Support the free end of an electrolytic capacitor that lies flat above a circuit board. The can weighs 3.5 g and is 10 mm across, with its axis 6.6 mm above the board. Measured from its two soldered leads, it reaches from 2 to 27 mm. The far end face holds the pressure vent and must stay free. The can warms up in use, inside a supply in a 40 °C cabinet, and the assembled product is shaken in vans. The support goes on after soldering, from the side, and has to grip both the can and the board. 100,000 are needed each year.

The leads hold one end, so the support belongs near the other. Its middle is 21.5 mm from the leads, while the can's centre of mass is at 14.5 mm, so it carries 14.5 / 21.5, about two thirds of the weight.

Neutral-cure silicone sticks to can and board and stays elastic, so it damps shaking and gives way as the can warms. It is dispensed as a saddle 6 mm long, 8 mm wide and 3 mm high. The can's underside is 1.6 mm above the board, so the silicone climbs its flanks and holds it over a width of 6.9 mm, sideways as well as down. It stops 2.5 mm short of the end face and leaves the vent free.

CAD program (CadQuery, mm):

```python
"""Silicone bead. The saddle of silicone under the bulk capacitor's far end."""

import cadquery as cq

BULK_D = 10
BULK_UP = 6.6
BEAD_X, BEAD_L, BEAD_W, BEAD_H = -21.5, 6, 8, 3

bulk = (
    cq.Workplane("YZ", origin=(BEAD_X, 0, BULK_UP))
    .circle(BULK_D / 2)
    .extrude(BEAD_L, both=True)
)

bead = (
    cq.Workplane("XY", origin=(BEAD_X, 0, 0))
    .box(BEAD_L, BEAD_W, BEAD_H, centered=(True, True, False))
    .cut(bulk)
)

result = bead
```
